The floor of a vibrating screening bucket needs a cross member near its front. It holds the front ends of nine support bars and backs the angle bar to which the screen is clamped. Heights are from the ground.

- Spans 1,706.5 mm between two side walls that close its ends.
- Its top is level with the floor, at 100 mm. Nothing may hang below 15 mm.
- The angle bar's upright face is its front limit. From there it may reach 150 mm back, since it blocks falling soil.
- Carries 18 kg/m of bars, screen and clamps. While sifting, about 35 kg/m of soil moves with it.
- The bucket shakes at 33 Hz; the loaded member must not resonate there.
- Static load when full: 4.75 kN, spread evenly.
- Wet soil, stones falling past.
- 400 per year.

Strength is easy here; resonance is not. The height is limited, so stiffness has to come from width.

A 127 x 76.2 mm tube, laid flat with a 4.76 mm wall, weighs 14.1 kg/m and has a second moment of 1.72 million mm⁴. As a simply supported beam with soil it resonates at (π / 2L²) √(EI / m) = 40 Hz. A 76.2 mm square tube comes out at 33 Hz, exactly the shaking speed. The welded ends raise the real figure, which still has to be measured.

The full load gives 4,750 x 1,706 / 8 / 45,100 = 22 MPa. The underside is 23.8 mm above the ground, and 127 mm of depth keeps within the 150 allowed.

It is stock S355 tube, sawn square. The walls seal both ends in welding, so a 6 mm vent is drilled in the underside, 40 mm from one end, where it drains too.

The model, in OpenSCAD:

```openscad
// Floor beam. Y is up; the origin is the middle of one end, 61.9 mm above the ground.

$fn = 96;

T5 = 4.76;
T6 = 6.35;
TUBE = 76.2;
TUBE_R = 8;
TUBE_WALL = T5;
BEAM_WALL = T6;
VENT_D = 6;
VENT_AT = 40;
WALL_X = 858;
WALL_IN = WALL_X - T5;
FLOOR_BEAM_W = 127;
EPS = 0.01;

module rounded_rect(width, depth, r) {
    offset(r = r)
        square([width - 2 * r, depth - 2 * r], center = true);
}

// Box tube along Z.
module tube(width, depth, wall, length) {
    linear_extrude(height = length)
        difference() {
            rounded_rect(width, depth, TUBE_R);
            rounded_rect(width - 2 * wall, depth - 2 * wall, TUBE_R - wall);
        }
}

module vent_hole(depth, facing) {
    translate([0, facing * depth / 2, VENT_AT])
        rotate([facing * 90, 0, 0])
            translate([0, 0, -EPS])
                cylinder(d = VENT_D, h = 2 * BEAM_WALL + EPS);
}

difference() {
    tube(FLOOR_BEAM_W, TUBE, TUBE_WALL, 2 * WALL_IN);
    vent_hole(TUBE, facing = -1);
}
```
